Two sealed ball bearings, 80 mm outside and 18 mm wide, carry the turning frame of a glass lifter, and this piece houses them at the foot of a welded mast. The mast is a 100 mm square tube that stands across it, and the housing also closes the mast's vacuum space. With the 68 mm spacer between them the bearings form a stack of 104 mm, put in from the operator's end. A cap holds it with a 6 mm spigot and six M5 screws on a 90 mm circle. From the mast's middle, the turning frame begins 58 mm toward the glass. The bearing nearer the glass carries 10 kN, the other 6.6 kN the opposite way. Thirty a year.

Both bearings must share one axis, so they share one 80 mm bore, cut in a single pass from the operator's end. At the glass end a shoulder of 72 mm bore stops the outer ring. The bore is 110 mm deep: the 104 mm stack plus the cap's spigot.

The body is turned from thick S355 tube, 100 mm outside and 121 mm long. It matches the mast's width, and ends 3 mm short of the turning frame. Its 10 mm wall leaves room for the M5 threads, with 2.5 mm of steel on either side of each. They are 11 mm deep, over twice the screw's diameter.

Welding to the mast will pull the bore oval. The seat is therefore finished to H7 on the welded mast, and the blank is turned with stock left for that.

CAD program (build123d, mm):

```python
"""Hub housing. Both bearings sit in one bore, 80 H7, which is finished after welding.

Z = 0 is the operator's end, and Z points toward the glass; the mast's middle is at Z = 66.
"""

import math
from build123d import *

PITCH = {3: 0.5, 4: 0.7, 5: 0.8, 8: 1.25, 10: 1.5, 12: 1.75}
HUB_D, HUB_FRONT, HUB_BACK = 100, -66, 55
BEARING_D = 80
BEARING_W = 18
REAR_BEARING_Y = 26
SHOULDER_D = 72
HUB_SEAT_L = REAR_BEARING_Y + BEARING_W - HUB_FRONT
CAP_CIRCLE = 90
CAP_SCREWS = 6
CAP_THREAD = 11


def outline(corners, plane=Plane.XY):
    """A sketch through corners (x, y), or (x, y, radius) where one is rounded."""
    with BuildSketch(plane) as sketch:
        with BuildLine():
            Polyline(*[c[:2] for c in corners], close=True)
        make_face()
        for x, y, radius in (c for c in corners if len(c) == 3):
            fillet(sketch.vertices().sort_by_distance((x, y, 0))[0], radius)
    return sketch.sketch


def turned(profile):
    """A solid of revolution about Z from its half section (radius, z)."""
    section = outline(profile, Plane.XZ)
    with BuildPart() as part:
        revolve(section, Axis.Z)
    return part.part


def circle_of(diameter, count, start=0):
    return [(diameter / 2 * math.cos(a), diameter / 2 * math.sin(a)) for a in (math.radians(start + 360 * k / count) for k in range(count))]


def hub_profile(seat_d=BEARING_D):
    length, mouth = HUB_BACK - HUB_FRONT, BEARING_D / 2 + 1
    return [(mouth, 0), (HUB_D / 2 - 1, 0), (HUB_D / 2, 1), (HUB_D / 2, length - 1), (HUB_D / 2 - 1, length),
            (SHOULDER_D / 2, length), (SHOULDER_D / 2, HUB_SEAT_L), (seat_d / 2, HUB_SEAT_L), (seat_d / 2, mouth - seat_d / 2)]


with BuildPart() as part:
    add(turned(hub_profile()))
    with BuildSketch():
        with Locations(*circle_of(CAP_CIRCLE, CAP_SCREWS)):
            Circle(5 / 2)
    extrude(amount=CAP_THREAD, mode=Mode.SUBTRACT)
    with BuildSketch():
        with Locations(*circle_of(CAP_CIRCLE, CAP_SCREWS)):
            Circle((5 - PITCH[5]) / 2)
    extrude(amount=CAP_THREAD + 3, mode=Mode.SUBTRACT)

result = part.part
```
